Three slotted optical switches tell a swinging cassette turret which station it has reached, and they need a common carrier under the spindle, 200 a year. Seen from the spindle's axis, the switches sit at 0°, 180° and 270° with their centres at 41.5 mm radius, each held by two M3 screws 23 mm apart on a radial line, and each is turned round the axis to match its station at assembly. The carrier hangs on three rods with M4 threads at 62 mm radius, at 16°, 164° and -52°, its top face 152.3 mm below the deck, where nothing may reach lower than 180 mm; the M6 screw in the spindle's lower end, with its 25 mm washer, must stay within reach from below, and the load is only the switches, 3 g each, and their cables.

All the work is in the hole pattern, so the carrier is a flat blank, laser cut from 3.04 mm aluminium 5052-H32 sheet and anodised black. It has no bends or threads; the switches are held with screws and nuts.

Each switch gets two arc slots, 3.4 mm wide, at 30 and 53 mm radius. They are concentric with the spindle, so a switch can be turned 13° either way and its fork stays at 41.5 mm, in the path of the turret's flag.

The outline is a 135 mm circle, which leaves 3.25 mm of metal outside the 4.5 mm rod holes. A 42 mm hole in the middle lets a key and the 25 mm washer through to the spindle's end screw.

No switch sits at 90°, so the disc ends there in a straight edge 24 mm from the axis, 4.7 mm beyond the nearest rod holes. Its corners are rounded to 4 mm.

The part in build123d (millimetres):

```python
"""Sensor disc."""

import math
from build123d import *

SIDES = (-1, 1)


def polar(radius, angle):
    return radius * math.cos(math.radians(angle)), radius * math.sin(math.radians(angle))


SHEET_THICK = 3.04
CLEAR = {2.5: 2.9, 3: 3.4, 4: 4.5, 5: 5.5, 6: 6.6, 8: 9}
DISC_D = 135
DISC_BORE = 42
DISC_FLAT_Y = 24
CAGE_R = 62
CAGE_RODS = [polar(CAGE_R, angle) for angle in (16, 164, -52)]
SWING_SENSOR_R = 41.5
SWING_SENSOR_ANGLES = (0, 180, 270)
SWING_SENSOR_HOLES = 23
SENSOR_ADJUST = 13

with BuildPart() as disc:
    with BuildSketch() as outline:
        Circle(DISC_D / 2)
        with Locations((0, DISC_FLAT_Y)):
            Rectangle(DISC_D, DISC_D, align=(Align.CENTER, Align.MIN), mode=Mode.SUBTRACT)
        fillet(outline.vertices().group_by(Axis.Y)[-1], 4)
        Circle(DISC_BORE / 2, mode=Mode.SUBTRACT)
        with Locations(*CAGE_RODS):
            Circle(CLEAR[4] / 2, mode=Mode.SUBTRACT)
        with BuildLine(mode=Mode.PRIVATE):
            arcs = [CenterArc((0, 0), SWING_SENSOR_R + side * SWING_SENSOR_HOLES / 2, angle - SENSOR_ADJUST, 2 * SENSOR_ADJUST)
                    for angle in SWING_SENSOR_ANGLES for side in SIDES]
        for arc in arcs:
            SlotArc(arc, CLEAR[3], mode=Mode.SUBTRACT)
    extrude(amount=SHEET_THICK)

result = disc.part
```
